One of two supports for the axle of a belt's return wheel. Datum: frame end face, frame centre plane, axle height; mm.

- Axle end: 15.9 diameter, from 38.3 to 58.5 sideways, centre 34.5 out. It must slide 4 either way for belt tension and be locked.
- An M8 × 40 set screw runs through the axle at 48 sideways, along the belt. Its inner tip pushes on this part; its key comes from outside.
- Load: 1,855 N toward the frame.
- Frame: M6 threads at 44 sideways, ±23 high, with solid metal only around them. A 3 mm pin at 53.5 sideways, 23.5 down.
- Buffer: two 5 mm stems at 44.5 and 53.5 sideways, 10.5 up, on the frame side.
- The wheel reaches 37.5 sideways.
- End cover: M4 screw at 45.5 sideways, 9 up, its pad bearing 67.5 out.
- 2,000 a year.

The belt presses the axle toward the frame, so the part is a T: a foot 22 thick and 57 high against the frame, and a nose 26 high that guides the axle. The set screw's tip bears on the foot, and the nose doesn't carry the tension.

The frame supports the foot only near its two screws, 46 apart. It bends with 1,855 × 46 / 4 = 21,300 N mm, or 13 N/mm² in a section 20 × 22.

A slot 16 wide gives the axle its 8 mm of travel. The set screw stands in an 8.5 mm hole from the nose's end, and an M5 screw from the side clamps it against the hole's wall.

The width of 20 runs from 38.5 to 58.5 sideways, which leaves 1 mm beside the wheel. With holes from three directions and a reamed pin hole, the part is milled from 6061. The nose ends at 67.5, where the cover's pad bears.

The model, in build123d:

```python
"""Far mount. The origin lies on the face toward the frame, level with the axle, 48.5 sideways from the frame's centre plane; the locking thread faces +y."""

from build123d import *

SIDES = (-1, 1)
AXIS_Z = 32.5
LEAD, SMALL_LEAD = 0.5, 0.3  # room beyond the buffer's stems, and lead-in chamfers
TAP_DRILL = {4: 3.3, 5: 4.2, 6: 5, 8: 6.8}
CLEAR = {4: 4.5, 5: 5.5, 6: 6.6}
RUN_OUT, REAM_ROOM, REAM_STOCK = 2.5, 0.5, 0.2  # drilled beyond a blind thread, and beyond and under a reamed hole
M4_DEPTH = 9.5
IDLER_OUT = 34.5  # beyond the frame's end
PORT_Y, PORT_RISE = 44, 23  # screw ports above and below the pulley axis
PIN_Y = 53.5
PIN_Z = 9
PIN_D = 3
PIN_L = 12
POCKET_H = 57
MOUNT_Y, MOUNT_T, MOUNT_L, FOOT_L, NOSE_H, NOSE_R = 48.5, 20, 67.5, 22, 26, 5.5
AXLE_SLOT = 16
TAKE_UP = 8
AXLE_TIP = MOUNT_Y + MOUNT_T / 2
TENSION_Y = 48
TENSION_HOLE = 8.5
LOCK_X = 55
COVER_SCREW_Y = 45.5
COVER_SCREW_Z = 41.5
BUFFER_Y = 49
BUFFER_Z = 43
STEM_D = 5
STEM_L = 5
STEM_PITCH = 9
STEM_Y = [BUFFER_Y + s * STEM_PITCH / 2 for s in SIDES]


def face_at(point, outward):
    """A place on a face, for a hole or a screw: z points out of the metal."""
    return Plane(origin=point, z_dir=outward).location


def tapped(size, depth):
    """Blind metric threads at the open locations."""
    Hole(size / 2, depth)
    Hole(TAP_DRILL[size] / 2, depth + RUN_OUT)


def seat(d, depth):
    """Blind holes with a lead-in at the open locations."""
    Hole(d / 2, depth)
    Cone(d / 2 - SMALL_LEAD, d / 2 + SMALL_LEAD, 2 * SMALL_LEAD, align=(Align.CENTER, Align.CENTER, Align.MAX), mode=Mode.SUBTRACT)


def reamed(d, depth):
    """Blind H7 holes with a lead-in at the open locations."""
    seat(d, depth)
    Hole((d - REAM_STOCK) / 2, depth + REAM_ROOM)


with BuildPart() as mount:
    with BuildSketch(Plane.XZ) as side:
        Rectangle(FOOT_L, POCKET_H, align=(Align.MIN, Align.CENTER))
        Rectangle(MOUNT_L, NOSE_H, align=(Align.MIN, Align.CENTER))
        fillet(side.vertices().group_by(Axis.X)[1].sort_by(Axis.Y)[1:3], NOSE_R)
        with Locations((IDLER_OUT, 0)):
            SlotCenterToCenter(TAKE_UP, AXLE_SLOT, mode=Mode.SUBTRACT)
    extrude(amount=MOUNT_T / 2, both=True)
    chamfer(mount.faces().sort_by(Axis.Y)[0].inner_wires()[0].edges(), SMALL_LEAD)
    with Locations((0, -MOUNT_Y, 0)):
        with Locations(*[face_at((0, PORT_Y, s * PORT_RISE), (-1, 0, 0)) for s in SIDES]):
            Hole(CLEAR[6] / 2)
        with Locations(face_at((0, PIN_Y, PIN_Z - AXIS_Z), (-1, 0, 0))):
            reamed(PIN_D, PIN_L / 2)
        with Locations(*[face_at((0, y, BUFFER_Z - AXIS_Z), (-1, 0, 0)) for y in STEM_Y]):
            seat(STEM_D, STEM_L + LEAD)
        with Locations(face_at((MOUNT_L, TENSION_Y, 0), (1, 0, 0))):  # its floor takes the tensioning screw's tip
            Hole(TENSION_HOLE / 2, MOUNT_L - FOOT_L)
        with Locations(face_at((MOUNT_L, COVER_SCREW_Y, COVER_SCREW_Z - AXIS_Z), (1, 0, 0))):
            tapped(4, M4_DEPTH)
        with Locations(face_at((LOCK_X, AXLE_TIP, 0), (0, 1, 0))):
            Hole(5 / 2, AXLE_TIP - TENSION_Y)

result = mount.part
```
